Behind the left door of a tissue processor, wax pellets are poured in under a recess in the steel fascia, and this part is the removable facing round it, to be renewed when scraped or stained. Positions are from the cabinet's middle, left positive, and from the floor. The recess spans 139 to 255 mm and is open from the fascia's lower bend, which ends at 676 mm, up to 811 mm. The fascia has M4 threads at (292, 683), (114, 683), (-83, 683) and (320, 836) mm, and one at (-80, 742) mm for the stud of a 20 N door magnet. A front panel's flange touches the fascia at -103 mm from 758 mm upwards, a pivot block starts at 854 mm, and the right door's frame passes 5 mm in front of the fascia at -112 mm. Molten wax at 65 C and xylene may drip on it. Order 400 a year.

The facing has to be thin, since the right door's frame passes 5 mm in front of the fascia. A flat 1.5 mm sheet leaves 3.5 mm there. It is laser-cut from DC01 and powder-coated by itself, so a worn one can be replaced without repainting the cabinet.

The plate runs from -135 to 328 mm and from 676 to 845 mm, so it starts just above the fascia's bend and ends 9 mm below the pivot block. The cut-out matches the recess and is open at the bottom, leaving no ledge where pellets could collect. Above it a 34 mm band joins the two sides.

The upper right corner is cut away beyond -97 mm from 754 mm upwards, because the front panel's flange must reach the fascia there. Five 4.5 mm holes clear the M4 threads. Four take screws, and the magnet's stud clamps the plate at the fifth.

The model, in build123d:

```python
"""Chute cover."""

from build123d import *

CUT = Mode.SUBTRACT
AFT = (1, 0, 0)
LEFT = (0, 1, 0)
UP = (0, 0, 1)


def rect(u0, u1, v0, v1, r=0):
    return [(*p, r) if r else p for p in ((u0, v0), (u1, v0), (u1, v1), (u0, v1))]


THIN = 1.5
FRONT = -275
DECK = 672
CHUTE_Y = (139, 255)
CHUTE_TOP = 811
CHUTE_HOLES = [(292, 683), (114, 683), (-83, 683), (320, 836)]
MAGNETS = [(FRONT - THIN, -80, 742), (FRONT, -122, 820)]


def outline(points):
    """A closed sketch. (u, v, r) rounds that corner; (u, v, um, vm) is reached by an arc through (um, vm)."""
    with BuildSketch() as sketch:
        with BuildLine():
            for p, q in zip(points[-1:] + points, points):
                ThreePointArc(p[:2], q[2:], q[:2]) if len(q) == 4 else Line(p[:2], q[:2])
        make_face()
        for u, v, r in (p for p in points if len(p) == 3):
            fillet(sketch.vertices().sort_by_distance((u, v, 0))[0], r)
    return sketch.sketch


def prism(axis, a, b, sketch, mode=Mode.ADD, on=Location(), taper=0):
    """Extrudes a sketch or outline from a to b. Its (u, v) are (y, z) along X, (x, z) along Y and (x, y) along Z."""
    plane, way = {"X": (Plane.YZ, AFT), "Y": (Plane.XZ, LEFT), "Z": (Plane.XY, UP)}[axis]
    start, end = on * Pos(Vector(way) * a), on * Pos(Vector(way) * b)
    sketch = outline(sketch) if isinstance(sketch, list) else sketch
    extrude(start * plane.location * sketch, abs(b - a), dir=(end.position - start.position).normalized(), taper=taper, mode=mode)


def rounds(axis, a, b, d, centres=((0, 0),), mode=Mode.ADD, on=Location()):
    with BuildSketch() as sketch:
        with Locations(*centres):
            Circle(d / 2)
    prism(axis, a, b, sketch.sketch, mode, on)


def holes(axis, a, b, d, centres=((0, 0),), on=Location()):
    rounds(axis, a, b, d, centres, CUT, on)


with BuildPart() as part:
    face = ("X", FRONT - THIN, FRONT)
    prism(*face, [(-135, 676, 5), (328, 676, 5), (328, 845, 5), (-97, 845, 5), (-97, 754, 2), (-135, 754, 5)])
    prism(*face, rect(*CHUTE_Y, DECK, CHUTE_TOP), CUT)
    holes(*face, 4.5, CHUTE_HOLES + [MAGNETS[0][1:]])

result = part.part
```
